The hand of a small robot arm rolls on this shaft. Positions are in mm ahead of the wrist axis, along the shaft.

- A mitre gear with a 6 mm bore, from 27.1 to 34, is drilled for a 2 mm cross pin at 31.5 and drives the shaft.
- Two bearings with 6 mm bores lie between 34.5 and 45.3.
- The palm's rear wall, from 46 to 56, has a 6 mm bore and a 2 mm pin hole at 51, parallel to the gear's.
- The gripper's worm begins at 56.1 and has a 3 mm bore. Its rear end needs a bearing surface, on which it turns slowly. Its motor's shaft enters from the front and ends at 71.

Another mitre gear turns just behind 27, so nothing may stick out there. The roll torque peaks at 0.35 N·m. A full can and the hand bend the shaft with 0.45 N·m at the front bearing. Indoors, greased once; two a year.

Gear, bearings and palm all have 6 mm bores, so one plain diameter runs through them: 5.98 mm over 28 mm, turned in 303 stainless. It slides in from one end, and there is no shoulder to get past a bearing.

The weakest section is at the palm's pin hole. Even with the full 0.45 N·m there, the bending stress is 450 / 9.2 = 49 MPa, low for this steel. Two parallel 2 mm cross holes, 4.5 and 24 mm from the rear end, take the pins for gear and palm. At 0.35 N·m each pin sees 350 / 6 = 58 N in each of its two shear planes.

The front end is a 2.96 mm spigot, 11 mm long, on which the worm's rear end turns. It supports nearly 10 mm of the bore and ends 5 mm short of the motor's shaft. The 6 mm part stops 1 mm inside the palm's wall, so its step can't rub on the worm. The rear end is flush with the gear to 0.1 mm.

CAD program (build123d, mm):

```python
"""Roll shaft. Its rear end, 27 ahead of the wrist axis, is z = 0, and z points ahead."""

from build123d import *

SHAFT_FIT = 0.02
LEAD_IN = 0.4
MITRE_PIN = 10.5
ROLL_MOTOR_X = 21
ROLL_SHAFT_X, ROLL_SHAFT_STEPS = 27, [(6 - SHAFT_FIT, 28), (2.96, 11)]  # the worm's rear end turns on its spigot
PALM_PIN_X = 51
X = Vector(1, 0, 0)
Z = Vector(0, 0, 1)
BELOW = (Align.CENTER, Align.CENTER, Align.MAX)


def at(point, axis=Z, x=None):
    """A place whose z points along axis."""
    return Location(Plane(point, x_dir=x, z_dir=axis))


def length_of(steps):
    return sum(h for d, h in steps)


def drilled(places, d, depth):
    with Locations(*places):
        Cylinder(d / 2, depth, align=BELOW, mode=Mode.SUBTRACT)


def cross_hole(z, d, through, along=X):
    drilled([at(along * (through / 2 + 1) + Z * z, along)], d, through + 2)


def turned_outline(steps):
    """Radius and height along steps of (diameter, length), both ends chamfered."""
    points, z = [], 0
    for d, h in steps:
        points += [(d / 2, z), (d / 2, z + h)]
        z += h
    first, last = points[0][0], points[-1][0]
    return [(first - LEAD_IN, 0), (first, LEAD_IN), *points[1:-1], (last, z - LEAD_IN), (last - LEAD_IN, z)]


def turned(steps, bore=0):
    """The half section of a turned piece."""
    top, r, c = length_of(steps), bore / 2, LEAD_IN
    inside = [(r + c, top), (r, top - c), (r, c), (r + c, 0)] if bore else [(0, top), (0, 0)]
    with BuildSketch(Plane.XZ) as section:
        Polygon(*turned_outline(steps), *inside, align=None)
    return section.sketch


with BuildPart() as shaft:
    revolve(turned(ROLL_SHAFT_STEPS), Axis.Z)
    for x in (ROLL_MOTOR_X + MITRE_PIN, PALM_PIN_X):
        cross_hole(x - ROLL_SHAFT_X, 2, 6)

result = shaft.part
```
